On a pen plotter, some wheels must be pressed against their rail until the play is gone, then stay put. Design the adjuster that stands between the mounting plate and such a wheel; there are four a machine, 8,000 a year.

Measure from the plate's face on the wheel's side. The plate is 3 mm thick with a 7.2 mm hole. An M5 bolt comes through from behind, its head on a washer, and a lock nut beyond the wheel clamps the lot. The wheel's first bearing (5 x 16 x 5) begins 12.5 mm from the face, with a 1 mm shim, 8 mm outside, against its inner ring.

The wheel's axis must shift 0.5 mm either way from the hole's centre. The fitter sets it from the wheel's side with an ordinary spanner. In use the wheel pushes sideways with up to 50 N, 18 mm from the face.

A hexagon with an off-centre bore does the job in one piece: the fitter turns the hexagon, and the bolt swings round the plate's hole. I saw it from 10 mm hexagon bar, so the spanner flats come free, turn the boss, and drill the bore in a jig.

The body is 11.5 mm long and the shim makes up the 12.5. Without the shim the hexagon, wider than the inner ring, would rub on the bearing's outer ring or shield.

The boss is 7 mm across and 2.5 mm long, shorter than the plate, so the bolt clamps the hexagon on the plate and not the boss on the washer. The 5.1 mm bore sits 0.5 mm off centre, which leaves only 0.45 mm of wall on one side. That is why I choose stainless 303, which also cuts cleanly.

The wheel's 50 N tips it with 900 N mm. The bolt is at least 4.5 mm from the nearest flat, so 200 N of clamping is enough to hold that.

CAD program (CadQuery, mm):

```python
"""Eccentric. The boss turns in the plate and carries the bolt to the rail or away; a shim makes up the length."""

import math

import cadquery as cq

SHIM = 1
SPACER_BORE = 5.1
SPACER_L = 12.5
ECC_AF = 10
ECC_BOSS = 7
ECC_BOSS_L = 2.5
THROW = 0.5

eccentric = (
    cq.Workplane("XY")
    .polygon(6, ECC_AF / math.cos(math.pi / 6))
    .extrude(SPACER_L - SHIM)
    .faces("<Z")
    .workplane(origin=(0, 0, 0))
    .circle(ECC_BOSS / 2)
    .extrude(ECC_BOSS_L)
    .faces(">Z")
    .workplane(origin=(-THROW, 0, 0))
    .hole(SPACER_BORE)
)

result = eccentric
```
